This cap closes the back of a size 17 stepper, centres the rear bearing on the stator and carries an encoder. Heights count from the stack's end face, outward.
- Stack: 42.3 mm square, its corners ground to a 50 mm circle true to the bore. The air gap is only 0.05 mm.
- Bearing: 19 mm outside, from 1.5 to 6.5 mm, free to slide; a wave washer 18.6 x 15.3 mm fills the next 1 mm.
- Four M3 tie screws on a 31 mm square, heads 5.5 mm wide, seated at 4.5 mm.
- Winding: between 28.2 and 38 mm across flats up to 3.3 mm; the wires from coil to coil, within 17.65 mm radius, reach 3.6 mm; lugs, leads and their lashing within 16.6 mm radius reach 7.1 mm.
- Lead grommet in one side: neck 5.6 mm wide, flanges 8 mm wide, 6.9 mm high, groove 1.2 mm.
- Encoder: seats at 9 mm on a 14.95 mm pilot, 1.2 mm long, with two M2 screws 11.5 mm either side of the axis, on a line parallel to the grommet's side.
- 2,000 a year.

The 0.05 mm air gap rules the shape. Corner lugs reach 2 mm over the stack and are bored to 50.02 mm in the same set-up as the 19.01 mm bearing seat and the encoder's 15 mm hole. One boring thus centres stator, rotor and the encoder's base.

The rest is a thin box with bosses and a notch, which suits die casting in A380; milling then finishes the fits and threads. Walls draft by 1 degree outside and 3 inside, and the floor is 1.8 mm.

The bearing seat ends at 7.5 mm, where a shoulder backs the wave washer. Above 3.6 mm the pocket's corners step inward, which leaves 1.3 mm of metal beside the 6 mm recesses for the screw heads. Two small bosses give the M2 threads their depth. The grommet's notch opens toward the stack, so the cap slides down over the grommet and traps it.

The part in FreeCAD (millimetres):

```python
"""Rear cap."""

import math
import FreeCAD as App
import Part
from FreeCAD import Vector

FRAME = 42.3
CAP_CORNER, CAP_BLEND, CAP_EDGE = 4, 0.8, 0.4
BOLT_PITCH = 31
FRONT_H, REAR_H = 10, 9
LUG_H = 2  # the corner lugs centre the stack
LUG_GAP = 28.6
REGISTER_D = 50.02  # bored with the bearing seat
CAP_DRAFT, CORE_DRAFT = 1, 3
CAP_POCKET = 38.8  # room for the end turns, across flats
CAP_FLOOR, CAP_FILLET = 1.8, 0.8
POCKET_STEP, POCKET_DIAGONAL = 3.6, 35.8  # the rear pocket narrows under the screw heads
BOSS_D, BOSS_START = 22.6, 1.5  # bearing boss
REAR_SEAT_D = 19.01
REAR_HOLE = 15  # cut in one set-up with the bearing seat, it centres the encoder
LEAD_IN = 0.3
TIE_HOLE = 3.4
TIE_SINK_D, TIE_SINK = 6, 4.5
SHEET = 0.5
STATOR_SHEETS = 63
STACK = STATOR_SHEETS * SHEET  # the stack and the rotor's cores are built up by height, bonded and faced within 0.05; each sheet counts as 0.5 here
YOKE_R = 18.9
CORE_SHEETS = 25
MAGNET_H = 2.5
SPACER_H = 3.5
BEARING_W = 5
WAVE_H = 1
REAR_Z = FRONT_H + STACK
CORE_H = CORE_SHEETS * SHEET
MAGNET_Z = FRONT_H + (STACK - MAGNET_H) / 2
ROTOR_TOP_Z = MAGNET_Z + MAGNET_H + CORE_H
REAR_BEARING_Z = ROTOR_TOP_Z + SPACER_H
REAR_SEAT = REAR_BEARING_Z + BEARING_W + WAVE_H - REAR_Z
GROMMET_W = 8
GROMMET_H = 6.9
GROMMET_NECK = 5.6
GROMMET_GROOVE = 1.2
BASE_SCREW_Y = 11.5
M2 = 2
M2_CORE = 1.6
BASE_SCREW_BOSS, BASE_TAP, BASE_DRILL = 4.6, 3.8, 4.6


def tan(degrees):
    return math.tan(math.radians(degrees))


def revolved(*points):
    """A half section (radius, height) revolved about z."""
    corners = [Vector(r, 0, z) for r, z in points]
    half = Part.Face(Part.makePolygon(corners + corners[:1]))
    return half.revolve(Vector(0, 0, 0), Vector(0, 0, 1), 360)


def drilled(d, depth, angle=140):
    """A drilled hole with its point, from z = 0 downward."""
    return revolved((0, 0), (0, -depth - d / 2 / tan(angle / 2)), (d / 2, -depth), (d / 2, 0))


def octagon(flats, diagonal=None):
    """A square with its corners cut to the diagonal width."""
    a, b = flats / 2, (diagonal or flats) / math.sqrt(2) - flats / 2
    return [(a, -b), (a, b), (b, a), (-b, a), (-a, b), (-a, -b), (-b, -a), (b, -a)]


def rounded(corners, blend):
    """A closed outline with its corners rounded."""
    arcs = []
    for i, p in enumerate(corners):
        before = (corners[i - 1] - p).normalize()
        after = (corners[(i + 1) % len(corners)] - p).normalize()
        half = before.getAngle(after) / 2
        reach = blend / math.tan(half)
        middle = (before + after).normalize() * (blend / math.sin(half) - blend)
        arcs.append((p + before * reach, p + middle, p + after * reach))
    edges = []
    for i, arc in enumerate(arcs):
        edges.append(Part.LineSegment(arcs[i - 1][2], arc[0]).toShape())
        edges.append(Part.Arc(*arc).toShape())
    return Part.Wire(edges)


def drafted(outline, start, end, draft, blend=0):
    """A prism between two heights; outline(inset) gives its corners, blend rounds them, and it narrows from start to end."""
    first, last = [
        [Vector(x, y, z) for x, y in outline(inset)]
        for z, inset in ((start, 0), (end, abs(end - start) * tan(draft)))
    ]
    if blend:
        return Part.makeLoft([rounded(first, blend), rounded(last, blend)], True, True)
    sides = [[first[i - 1], first[i], last[i], last[i - 1]] for i in range(len(first))]
    shell = Part.makeShell([Part.Face(Part.makePolygon(c + c[:1])) for c in [first[::-1], last] + sides])
    if shell.Volume < 0:
        shell.reverse()
    return Part.makeSolid(shell)


def oblong(x0, x1, y0, y1):
    return lambda i: [(x0 + i, y0 + i), (x1 - i, y0 + i), (x1 - i, y1 - i), (x0 + i, y1 - i)]


def cap_outline(inset):
    return octagon(FRAME - 2 * inset, (FRAME - CAP_CORNER) * math.sqrt(2) - 2 * inset)


def top_edges(shape):
    return max(shape.Faces, key=lambda f: f.CenterOfMass.z).Edges


def cap_shell(height, diagonal, edge):
    """The cap's box, lugs and bearing boss: the stack face lies on z = 0, the lugs point down; edge rounds the outer face."""
    floor = height - CAP_FLOOR
    pocket = drafted(lambda i: octagon(CAP_POCKET - 2 * i, diagonal - 2 * i), -1, floor, CORE_DRAFT)
    pocket = pocket.makeFillet(CAP_FILLET, top_edges(pocket))
    wide_pocket = drafted(lambda i: octagon(CAP_POCKET - 2 * i), -1, POCKET_STEP, CORE_DRAFT)

    r = REGISTER_D / 2
    register = revolved((0, 0), (r + LEAD_IN, 0), (r, LEAD_IN), (r, LUG_H), (0, LUG_H))
    register = register.multiFuse([
        Part.makeBox(2 * FRAME, LUG_GAP, LUG_H, Vector(-FRAME, -LUG_GAP / 2, 0)),
        Part.makeBox(LUG_GAP, 2 * FRAME, LUG_H, Vector(-LUG_GAP / 2, -FRAME, 0)),
    ]).removeSplitter()
    register.translate(Vector(0, 0, -LUG_H))

    cap = drafted(cap_outline, 0, height, CAP_DRAFT, CAP_BLEND)
    cap = cap.makeFillet(edge, top_edges(cap))
    lugs = drafted(cap_outline, 0, -LUG_H, CAP_DRAFT, CAP_BLEND).cut(register)
    cap = cap.fuse(lugs).removeSplitter()
    cap = cap.cut(pocket).cut(wide_pocket)

    boss_h = floor - BOSS_START
    boss = Part.makeCone(BOSS_D / 2, BOSS_D / 2 + boss_h * tan(CORE_DRAFT), boss_h, Vector(0, 0, BOSS_START))
    cap = cap.fuse(boss).removeSplitter()
    boss_root = [e for e in cap.Edges
                 if isinstance(e.Curve, Part.Circle) and len(e.Vertexes) == 1 and abs(e.CenterOfMass.z - floor) < 1e-3]
    return cap.makeFillet(CAP_FILLET, boss_root)


def bearing_seat(d, depth):
    return [(0, BOSS_START), (d / 2 + LEAD_IN, BOSS_START), (d / 2, BOSS_START + LEAD_IN), (d / 2, depth)]


def grommet_notch():
    """The notch for the grommet's neck, and the recess for its inner flange."""
    wall = -FRAME / 2 + GROMMET_GROOVE - 0.15
    return [
        drafted(oblong(x, -YOKE_R + 0.5, -half, half), -1, GROMMET_H + 0.05, CAP_DRAFT)
        for x, half in ((-FRAME / 2 - 1, GROMMET_NECK / 2 + 0.2), (wall, GROMMET_W / 2 + 0.3))
    ]


def rear_cap_shell():
    """The rear cap with its cast features: the bosses for the encoder and the grommet's notch."""
    height = REAR_H - CAP_FLOOR - BOSS_START - 1
    bosses = [
        Part.makeCone(BASE_SCREW_BOSS / 2, BASE_SCREW_BOSS / 2 + height * tan(CORE_DRAFT), height,
                      Vector(0, side * BASE_SCREW_Y, BOSS_START + 1))
        for side in (1, -1)
    ]
    cap = cap_shell(REAR_H, POCKET_DIAGONAL, CAP_EDGE).multiFuse(bosses).removeSplitter()
    return cap.cut(grommet_notch()).removeSplitter()


cap = rear_cap_shell()
cap = cap.cut(revolved(*bearing_seat(REAR_SEAT_D, REAR_SEAT), (REAR_HOLE / 2, REAR_SEAT), (REAR_HOLE / 2, REAR_H - LEAD_IN),
                       (REAR_HOLE / 2 + LEAD_IN, REAR_H), (0, REAR_H)))
for x in (-BOLT_PITCH / 2, BOLT_PITCH / 2):
    for y in (-BOLT_PITCH / 2, BOLT_PITCH / 2):
        cap = cap.cut(Part.makeCylinder(TIE_HOLE / 2, REAR_H, Vector(x, y, 0)))
        cap = cap.cut(Part.makeCylinder(TIE_SINK_D / 2, TIE_SINK, Vector(x, y, REAR_H - TIE_SINK)))
for y in (-BASE_SCREW_Y, BASE_SCREW_Y):
    cap = cap.cut(Part.makeCylinder(M2 / 2, BASE_TAP, Vector(0, y, REAR_H - BASE_TAP)))
    cap = cap.cut(drilled(M2_CORE, BASE_DRILL).translated(Vector(0, y, REAR_H)))

result = cap.removeSplitter()
Part.show(result)
```
